- Guides one side of a screw-driven carriage along an aluminium track in a leg exerciser. 800 a year.
- Datum: the carriage's flat side face, x = 0 at the carriage's middle. The face runs from x = -29 to 19.
- The track is a channel 14.3 mm high. Its mouth is 2 mm from the carriage face and its back wall 10.3 mm.
- On the track's centre line the carriage can be drilled 13 mm deep.
- At the ends of travel the end plates stand 32 mm either side of x = 0.
- Load: the drive's 392 N acts 58 mm above the screw, which tilts the carriage with 11.4 N m on each side.
- Slides at 26 mm/s, greased, eight hours a day. Friction must stay low, and the part must be replaceable.

Tilt sets the length: the longer the shoe, the lower the end forces and the friction. I take 62 mm of the 64 available.

The section is 10 x 14 mm, which leaves 0.3 mm in the track's height and 0.3 mm at its back wall. Acetal runs well on aluminium. Planed bar already has the section, so the shoe is only sawn, drilled and reamed.

Screws alone would shift in their clearance holes under the tilt. Two reamed 4 mm holes, 38 mm apart, take dowels instead, at 11.4 / 0.038 = 300 N each. On 8 mm of dowel that is 9 MPa in the acetal.

Two M4 screws between them only hold the shoe on. They sit at x = -14 and 4, inside the dowels at -24 and 14, which gain from the wider spread. The 10 mm countersinks put the screw heads about 0.5 mm below the outer face, clear of the track.

CAD program (CadQuery, mm):

```python
"""Shoe."""

import cadquery as cq

SHOE, SHOE_SCREW_X = (62, 10, 14), (-14, 4)
SHOE_DOWEL, SHOE_DOWEL_X = (4, 16), (-24, 14)       # two dowels pass the carriage's tilt to each shoe; the screws only hold it on

result = (
    cq.Workplane("XY")
    .box(*SHOE, centered=(True, False, True))
    .copyWorkplane(cq.Workplane("ZX", origin=(0, SHOE[1], 0)))
    .pushPoints([(0, x) for x in SHOE_SCREW_X])
    .cskHole(4.5, 10, 90)
    .pushPoints([(0, x) for x in SHOE_DOWEL_X])
    .hole(SHOE_DOWEL[0])
)
```
